- Closes the top end of a rack's post, which stands near head height, so that nobody meets a raw sheet edge.
- The post is a lipped channel of 2 mm steel, 200 deep and 35 wide, cut square. Datum: its end plane and the outer face of its web.
- A rail ends 0.5 mm from the web's face and is fitted after the cap, so nothing may project on that side, joints included.
- Brackets and ties lie flat on the post's front and rear faces; nothing may project there either.
- A guard bracket passes over the front 33 mm, its underside 13 mm above the end plane.
- On the open, lipped side there is room to 37.5 mm from the web's face.
- Load: a hand leaning on it. Oil mist. 1000 a year.

A flat lid would leave its own sheared edge near head height. The cap is a shallow tray instead, laser-cut from 2 mm S235, with all four sides folded down so that the upper edges are bend radii. It is tumbled to take off the burrs.

It stands on the post's end and is 200 long, flush front and rear. The width is 37 mm: flush with the web, and 2 mm past the lips on the open side. That step gives a corner for a weld along the lips. The web side is welded from inside, so no bead faces the rail.

The sides are 12 deep, six sheet thicknesses, which is enough to fold cleanly and leaves 1 mm under the guard bracket. Small reliefs keep the four folds apart at the corners. The cap carries only a hand, so the corners need no weld for strength, but left open each would have a notch 5.2 mm square and as deep, with bare sheet edges and points where a hand may lean, and a slit of 0.3 mm below it. All four are therefore filled with weld, against a copper block held inside, and ground flush with the walls and bends before the cap goes on the post. Their upright edges are rounded to 4 mm, like the bends.

CAD program (build123d, mm):

```python
"""Top cap. Stands on the upright's end, flush with the web; welded at the lips and inside the web, clear of the rail.

The origin is the middle of the cap's top face, with z up and x along the upright's depth. The upright's end plane is at
z = -12, and the outer face of its web at y = 18.5 or -18.5, since the cap is symmetrical.

The cap is drawn with its corners welded and ground. As folded, each corner has a notch 5.2 square and as deep, and
below it the walls stop 2.2 short of the corner; weld fills both.
"""

from build123d import *

SHEET = 2
INSIDE_R, OUTSIDE_R = SHEET, 2 * SHEET  # of the bends and of the ground corners
POST_W = 35
POST_D = 200
CAP_W = POST_W + SHEET
CAP_H = 12

hanging = (Align.CENTER, Align.CENTER, Align.MAX)

with BuildPart() as hollow:
    with Locations((0, 0, -SHEET)):
        Box(POST_D - 2 * SHEET, CAP_W - 2 * SHEET, CAP_H - SHEET, align=hanging)
    fillet(hollow.edges().sort_by(Axis.Z)[4:], INSIDE_R)  # all but the four lower edges

with BuildPart() as part:
    Box(POST_D, CAP_W, CAP_H, align=hanging)
    fillet(part.edges().sort_by(Axis.Z)[4:], OUTSIDE_R)
    add(hollow.part, mode=Mode.SUBTRACT)

result = part.part
```
